This blade carries one 300 mm silicon wafer (0.775 mm thick, 126 g, up to 150 °C) on a furnace robot, without vacuum. Datum: midway between the holder's dowels; x points to the wafer.

- Aluminium holder, up to 60 °C, above the blade from x = −8 to 30. Dowels: 4 h8, y = ±40, 1.5 mm proud. M5 threads: x = 11, y = ±30; heads 9 × 1.5 mm, from below.
- Wafer centre at x = 189; accept 0.5 mm of offset. Touch only its outer 3 mm, without metal traces.
- Front sinks 0.3 mm at most under the wafer.
- Retain the wafer in hard stops.
- Height at the holder 3.5 mm with heads; width 115 mm up to x = 50, beyond that 250 mm. Mass 300 g.
- Clear: a 100 mm circle about the wafer's centre, and the middle 150 mm at the front end. End behind the wafer's foremost point.
- 1,000 a year.

Little height and a 0.3 mm sink limit call for a stiff, light material that leaves no metal on the wafer: 99.5% alumina, pressed, cut green and fired. The clear zones make it a fork, 190 mm wide, with a 62 mm root radius and 155 mm between the tips.

The plate is 3 mm thick, with a 1.9 mm floor under the wafer. A 302 mm pocket gives 1 mm of play, and its 0.6 mm wall stops a sliding wafer. The seats fall by 1° toward the centre, so a sagging wafer bears on its rim.

Firing scatters by about 1%, or 1.5 mm at the pocket's radius, so pocket, dowel recesses and fixing holes are diamond-ground afterwards. Left as fired, the fixing holes' 60 mm pitch could be 0.6 mm out, and M5 screws in 5.5 mm holes allow only 0.5 mm. A round hole locates the plate; a 6 mm slot lets the warm holder grow. Counterbores 1.5 mm deep take the screw heads flush, with flat faces that don't wedge the ceramic apart.

The model, in CadQuery:

```python
"""Tweezer plate, drawn pocket down, the other way up than in use.

x runs from the tang's end, 8 mm behind the dowels' centres, to the tips.
z = 0 is the rim of the pocket, and the back is on top.
"""

import cadquery as cq
from math import cos, hypot, radians, sin, tan

LENGTH = 330
WIDTH = 190
TANG_WIDTH = 100
SHOULDER_X = 75  # where the shoulder's flank leaves the side of the tang
SHOULDER_ANGLE = 60
NECK_R = 20
SHOULDER_R = 20
WAFER_X = 197  # centre of the wafer, of its pocket and of the cut-out's root
ROOT_R = 62
TINE_TAPER = 6.5  # the inner edges open toward the tips
CORNER_CHAMFER = 3  # on the tang's corners and the tips'
CORNER_R = 2  # blends each end of these chamfers
EDGE_R = 0.3  # along the rim, and on the seats' inner edges
TANG_T = 3
WAFER_D = 300
POCKET_PLAY = 1  # all round the wafer
SEAT_WIDTH = 4.5
SEAT_Z = 0.6  # the height of the pocket's wall
SEAT_ANGLE = 1  # the seats fall toward the centre, so that a sagging wafer bears on its rim only
RELIEF = 0.5  # of the floor, under the foot of the wall
WALL_FOOT = 0.5  # upright part of the wall: it reaches past the apex of the wafer's rounded edge
LEAD_IN_ANGLE = 30  # from the upright
HOLE_X = 19
HOLE_PITCH = 60
HOLE_D = 5.5  # ISO 273 clearance for M5
COUNTERBORE_D = 14
COUNTERBORE_DEPTH = 1.5
DOWEL_X = 8
DOWEL_PITCH = 80
DOWEL_D = 4
DOWEL_DEPTH = 2
DOWEL_SLOT_LENGTH = 6
DOWEL_SLOT_PLAY = 0.03  # across the slot, which slips over its dowel
DOWEL_LEAD_IN = 0.3
FLANK_END_X = SHOULDER_X + (WIDTH - TANG_WIDTH) / 2 / tan(radians(SHOULDER_ANGLE))
ROOT_END = (WAFER_X - ROOT_R * sin(radians(TINE_TAPER)), ROOT_R * cos(radians(TINE_TAPER)))
TIP_INNER_Y = ROOT_END[1] + (LENGTH - ROOT_END[0]) * tan(radians(TINE_TAPER))
POCKET_R = WAFER_D / 2 + POCKET_PLAY
FLOOR_R = POCKET_R - SEAT_WIDTH
SEAT_EDGE_Z = SEAT_Z + SEAT_WIDTH * tan(radians(SEAT_ANGLE))
FLOOR_Z = SEAT_Z + RELIEF
HOLES = [(HOLE_X, side * HOLE_PITCH / 2) for side in (-1, 1)]
DOWEL_SLOT_WIDTH = DOWEL_D + DOWEL_SLOT_PLAY
DOWEL_HOLE, DOWEL_SLOT = [(DOWEL_X, side * DOWEL_PITCH / 2) for side in (-1, 1)]


def plate_outline():
    """The fork in plan: tang, shoulders, tines and the round-rooted cut-out."""
    tang, neck, shoulder = (0, TANG_WIDTH / 2), (SHOULDER_X, TANG_WIDTH / 2), (FLANK_END_X, WIDTH / 2)
    tips = [(LENGTH, WIDTH / 2), (LENGTH, TIP_INNER_Y)]
    half = [tang, neck, shoulder, *tips, ROOT_END]
    wire = (
        cq.Workplane()
        .polyline(half[::-1] + [(x, -y) for x, y in half])
        .threePointArc((WAFER_X - ROOT_R, 0), ROOT_END)
        .close()
        .val()
    )

    def between(x0, x1):
        return cq.selectors.BoxSelector((x0, -WIDTH, -1), (x1, WIDTH, 1))

    return (
        cq.Sketch()
        .face(wire)
        .vertices(between(SHOULDER_X - 1, SHOULDER_X + 1))
        .fillet(NECK_R)
        .reset()
        .vertices(between(FLANK_END_X - 1, FLANK_END_X + 1))
        .fillet(SHOULDER_R)
        .reset()
        .vertices("<X or >X")
        .chamfer(CORNER_CHAMFER)
        .reset()
        .vertices(-between(2 * CORNER_CHAMFER, LENGTH - 2 * CORNER_CHAMFER))
        .fillet(CORNER_R)
        .reset()
    )


lead_in = (SEAT_Z - WALL_FOOT) * tan(radians(LEAD_IN_ANGLE))
plate = cq.Workplane().placeSketch(plate_outline()).extrude(TANG_T)
outline = plate.faces("<Z").wires().val()

# Wafer pocket: lead-in, wall, seat and relieved floor
pocket = (
    cq.Workplane("XZ", origin=(WAFER_X, 0, 0))
    .polyline([
        (0, 0), (POCKET_R + lead_in, 0), (POCKET_R, SEAT_Z - WALL_FOOT), (POCKET_R, SEAT_Z),
        (FLOOR_R, SEAT_EDGE_Z), (FLOOR_R, FLOOR_Z), (0, FLOOR_Z),
    ])
    .close()
    .revolve(360, (0, 0), (0, 1))
)
plate = plate.cut(pocket)

# The rim is rounded on the back and on every level of the pocket side, and so are the seats' inner edges
level_faces = plate.faces().filter(lambda f: abs(f.normalAt().z) > 0.99)
level = [(e, e.positionAt(0.5)) for e in level_faces.edges().vals()]
rim = [e for e, at in level if outline.distance(cq.Vertex.makeVertex(at.x, at.y, 0)) < 0.01]
seats = [e for e, at in level if hypot(hypot(at.x - WAFER_X, at.y) - FLOOR_R, at.z - SEAT_EDGE_Z) < 0.01]
plate = plate.newObject(rim + seats).fillet(EDGE_R)

# Dowel hole and slot, with their lead-ins
dowels = (
    cq.Workplane()
    .moveTo(*DOWEL_HOLE)
    .circle(DOWEL_D / 2)
    .moveTo(*DOWEL_SLOT)
    .slot2D(DOWEL_SLOT_LENGTH, DOWEL_SLOT_WIDTH, 90)
    .extrude(DOWEL_DEPTH)
)
mouths = cq.selectors.BoxSelector(
    (DOWEL_X - DOWEL_D, -DOWEL_PITCH / 2 - DOWEL_SLOT_LENGTH, -0.1),
    (DOWEL_X + DOWEL_D, DOWEL_PITCH / 2 + DOWEL_SLOT_LENGTH, 0.1),
)
plate = plate.cut(dowels).edges(mouths).chamfer(DOWEL_LEAD_IN)

# Fixing holes
plate = (
    plate.faces(">Z")
    .workplane(origin=(0, 0, TANG_T))
    .pushPoints(HOLES)
    .cboreHole(HOLE_D, COUNTERBORE_D, COUNTERBORE_DEPTH)
)

result = plate
```
